Design the lever that takes a servo's motion to a pushrod, for the flaps, ailerons and tail surfaces of an unmanned aircraft. Datum: the servo's shaft axis.

- Shaft: 7 mm square, 4.8 mm long beyond its shoulder, with an M5 thread in its end for a clamping screw. The shoulder is round, 10 mm across.
- Pushrod joint: a ball stud with an M5 thread 10.2 mm long, parallel to the shaft and 45 mm from it. A thin nut 2.5 mm high locks it from behind.
- Torque: 6 N·m rated, 12 N·m at peak, in both directions.
- The lever reaches out through a slot 8 mm wide in a cover plate. The plate's inner face is 13 mm from the shaft axis.
- Any play reaches the control surface and invites flutter.
- Outdoor air, with engine vibration.
- 240 a year.

Peak torque puts 12/0.045 = 267 N on the ball. That is little for a metal lever, so play and fit decide the shape more than strength does.

I laser-cut it from 5 mm 6061-T6. This thickness runs in the 8 mm slot with 1.5 mm on each side. It also stands 0.2 mm proud of the shaft's square, so the screw clamps the lever against the shoulder and not the shaft's own end. The square is broached to 7.04 mm for a close fit. Dry, that still lets the lever turn 0.33° each way, which is 0.26 mm at the ball. The screw alone doesn't stop it: at 5 kN and a friction of 0.15 it holds about 3.3 N·m on the shoulder. Its head adds only what its thread resists, 1.3 N·m in the loosening direction. That makes 4.6 N·m, less than even the rated torque. So I have the lever bonded onto the shaft's square with a retaining compound, on degreased metal and sparingly, so that none runs into the servo's bearing. Such compounds fill gaps of up to about 0.1 mm. Here they have 0.02 mm to fill on each side, and no play is left. The screw is tightened before the compound sets. At peak torque the lever's flanks bear with about 150 MPa near the corners, well under yield, and the film between them and the shaft is far too thin to be squeezed out. The heat that would free the lever again would harm the servo, so the two are replaced together.

The hub has a radius of 9 mm, 4 mm clear of the cover plate. The lever tapers to a 6 mm radius round the tapped M5 hole. The stud passes through 5 mm of thread and leaves enough for its lock nut.

The part in CadQuery (millimetres):

```python
"""Servo arm."""

import math
import cadquery as cq

SQUARE = 7
PLAY = 0.04  # of the arm on that square; retaining compound fills it
ARM = 45
LEVER = 5  # thickness of the arm
THREAD = 5  # of the joints and the pushrod


def make_servo_arm():
    """x from the shaft to the ball stud."""
    big, small = SQUARE + 2, THREAD + 1
    slant = math.asin((big - small) / ARM)
    sin, cos = math.sin(slant), math.cos(slant)
    return (
        cq.Workplane("XY")
        .moveTo(big * sin, big * cos)
        .threePointArc((-big, 0), (big * sin, -big * cos))
        .lineTo(ARM + small * sin, -small * cos)
        .threePointArc((ARM + small, 0), (ARM + small * sin, small * cos))
        .close()
        .moveTo(0, 0)
        .rect(SQUARE + PLAY, SQUARE + PLAY)
        .moveTo(ARM, 0)
        .circle(THREAD / 2)
        .extrude(LEVER)
    )


result = make_servo_arm()
```
